First link of a robotic digit, between knuckle and middle joint. Points are (y, z) from the knuckle axis: y toward the back, z along the digit, x across.

- Knuckle (0, 0): two 2.5 mm pins, fixed here; the yoke between them reaches x = ±6.1.
- Middle joint (0, 48) and coupling pin (3.8, 51.5): 2 mm pins; moving parts reach x = ±6.1.
- Cross shaft (−14.5, 16.3): 2 mm; two rods pull 115 N each at x = ±7.5, their joints starting at ±5.
- Crank pivot (−10.7, 25.6): 2 mm pin, 265 N; the crank is 6 wide, and its rod runs down the middle.
- Covers: M1.6 screws from the sides at y = 0, z = 21.5, 29.5 and 38. They press 37.5 N onto the front at z = 20 to 36.5.
- Covers leave x = ±11.
- 200 a year, all pins pressed in.

The pins must sit tight in thin walls beside moving parts, so the link is milled in one piece from 7075.

Two sides, from x = 6.2 to 9.2, straddle the yoke and the middle joint with 0.1 mm of clearance. Two lugs, from 3.2 to 5, reach forward to the crank pivot and the cross shaft. They fit between the 6 mm crank and the rods' joints. The crank's 265 N is 132 N a lug; on the 1.5 mm left beside a lead-in that is 44 MPa.

Lugs and sides join between z = 9 and 22. A bridge at z = 34.3 to 41 ties the sides together again, behind the moving links. The middle stays open for the rod. Inside corners of 2.6 mm suit a stiff cutter.

The 2 mm pins get 1.99 seats and the short knuckle pins 2.48. The sides' front faces, at y = −2.5, take the covers' push.

The part in build123d (millimetres):

```python
"""Proximal phalanx."""

import math
from build123d import *

PROXIMAL = 48
CROSS_SHAFT = (-14.5, 16.3)  # carries both front rods
CRANK_PIVOT = (-10.7, 25.6)
COUPLER_ROOT = (3.8, 3.5)
PIN = 2
KNUCKLE_PIN = 2.5
PRESS = 0.01
LEAD_IN = 0.3
PIN_SEAT = PIN - PRESS
KNUCKLE_SEAT = KNUCKLE_PIN - 2 * PRESS  # these short pins have one seat only
EYE = 2.2
SIDE_IN, SIDE_OUT, LUG_IN, LUG_OUT, BAR, PHALANX_R = 6.2, 9.2, 3.2, 5, 2.5, 2.6  # proximal phalanx, and its inside corners
LUG_SPAN, BRIDGE, BRIDGE_FRONT = (9, 22), (34.3, 41), 0.3  # where its lugs join its sides, and the bridge between these
COVER_SCREWS, COVER_TAP = (38, 29.5, 21.5), 4  # tapped holes along the proximal phalanx
MINI = 1.6
YOKE_R = 3
CUT = Mode.SUBTRACT


def plus(p, q):
    return (p[0] + q[0], p[1] + q[1])


def joined(arcs):
    """A face from corners (start, middle, end), with straight lines between them."""
    edges = []
    for (a, m, b), (following, _, _) in zip(arcs, arcs[1:] + arcs[:1]):
        if (b - a).length > 1e-6:
            edges.append(Edge.make_three_point_arc(a, m, b))
        if (following - b).length > 1e-6:
            edges.append(Edge.make_line(b, following))
    return Face(Wire(edges))


def outline(corners):
    """A polygon; a third number rounds that corner."""
    arcs = []
    for k, c in enumerate(corners):
        p = Vector(*c[:2])
        if len(c) < 3 or not c[2]:
            arcs.append((p, p, p))
            continue
        u, v = ((Vector(*corners[i % len(corners)][:2]) - p).normalized() for i in (k - 1, k + 1))
        half = math.acos(u.dot(v)) / 2
        arcs.append((p + u * (c[2] / math.tan(half)), p + (u + v).normalized() * (c[2] / math.sin(half) - c[2]), p + v * (c[2] / math.tan(half))))
    return joined(arcs)


def both_sides(corners):
    """The corners of a symmetric outline, from those of its right half."""
    return [*corners, *[(-c[0], *c[1:]) for c in reversed(corners)]]


def belt(circles):
    """The outline that runs anticlockwise round circles (x, y, r); a negative r is a hollow, 0 a sharp corner."""
    normals = [math.atan2(b[1] - a[1], b[0] - a[0]) - math.acos((a[2] - b[2]) / math.dist(a[:2], b[:2])) for a, b in zip(circles, circles[1:] + circles[:1])]
    arcs = []
    for (x, y, r), a, b in zip(circles, normals[-1:] + normals[:-1], normals):
        sweep = (b - a) % math.tau if r >= 0 else -((a - b) % math.tau)
        arcs.append(tuple(Vector(x + r * math.cos(a + sweep * t), y + r * math.sin(a + sweep * t)) for t in (0, 0.5, 1)))
    return joined(arcs)


def rectangle(x0, x1, y0, y1, r=0):
    return outline([(x0, y0, r), (x1, y0, r), (x1, y1, r), (x0, y1, r)])


def extrude_x(sketch, x0, x1, mode=Mode.ADD):
    """Extrudes a side view (y, z)."""
    extrude(Plane.YZ.offset(x0) * sketch, x1 - x0, dir=(1, 0, 0), mode=mode)


def extrude_y(sketch, y0, y1, mode=Mode.ADD):
    """Extrudes a front view (x, z)."""
    extrude(Plane.XZ.offset(-y0) * sketch, y1 - y0, dir=(0, 1, 0), mode=mode)


def disc(at, d):
    return Face(Wire.make_circle(d / 2)).moved(Location(at))


def holes_x(spots, d, x0, x1):
    for spot in spots:
        extrude_x(disc(spot, d), min(x0, x1), max(x0, x1), CUT)


def lead_in(spot, way, d, size=LEAD_IN):
    """A 45 degree chamfer in a bore's mouth, which faces that way."""
    add(Solid.make_cone(d / 2 + size, d / 2, size, Plane(spot, z_dir=-Vector(way))), mode=CUT)


def pin_holes(spots, d, *faces):
    """Holes across a link, with a lead-in on each face, at that x, where a pin goes in."""
    holes_x(spots, d, -FAR, FAR)
    for x in faces:
        for spot in spots:
            lead_in((x, *spot), (math.copysign(1, x), 0, 0), d)


def sides(x0, x1):
    """A span along x and its mirror image."""
    return ((x0, x1), (-x1, -x0))


ORIGIN, FAR = (0, 0), 200
PROXIMAL_PINS = [(0, PROXIMAL), plus((0, PROXIMAL), COUPLER_ROOT)]

root, (low, high), r = PROXIMAL_PINS[1], LUG_SPAN, PHALANX_R
with BuildPart() as phalanx:
    extrude_x(belt([(0, 0, YOKE_R), (BAR + 3, 8, -3), (BAR + 4, PROXIMAL - 4.5, -4), (*root, EYE), (0, PROXIMAL, BAR), (-BAR - 3, 19.5, -3), (-4, 12, 2.2), (-BAR - 3, 5.8, -3)]), -SIDE_OUT, SIDE_OUT)
    extrude_x(belt([(-3, 12, 3), (0, high + r, 2), (-BAR - r, high + r, -r), (*CRANK_PIVOT, EYE), (-16.6, 21.3, -3), (*CROSS_SHAFT, EYE)]), -LUG_OUT, LUG_OUT)
    extrude_y(outline(both_sides([(SIDE_IN, -FAR), (SIDE_IN, low, r), (LUG_IN, low), (LUG_IN, BRIDGE[0], r)])), -FAR, FAR, CUT)
    extrude_y(rectangle(-SIDE_IN, SIDE_IN, high, BRIDGE[0], r), -BAR - r, FAR, CUT)
    extrude_y(rectangle(-SIDE_IN, SIDE_IN, BRIDGE[1], FAR, r), -FAR, FAR, CUT)
    extrude_y(rectangle(-SIDE_IN, SIDE_IN, BRIDGE[0] - r, FAR), -FAR, BRIDGE_FRONT, CUT)
    pin_holes([ORIGIN], KNUCKLE_SEAT, SIDE_OUT, -SIDE_OUT)
    pin_holes(PROXIMAL_PINS, PIN_SEAT, SIDE_OUT)
    pin_holes([CROSS_SHAFT, CRANK_PIVOT], PIN_SEAT, LUG_OUT)
    for x0, x1 in sides(SIDE_OUT - COVER_TAP, FAR):
        holes_x([(0, z) for z in COVER_SCREWS], MINI, x0, x1)

result = phalanx.part
```
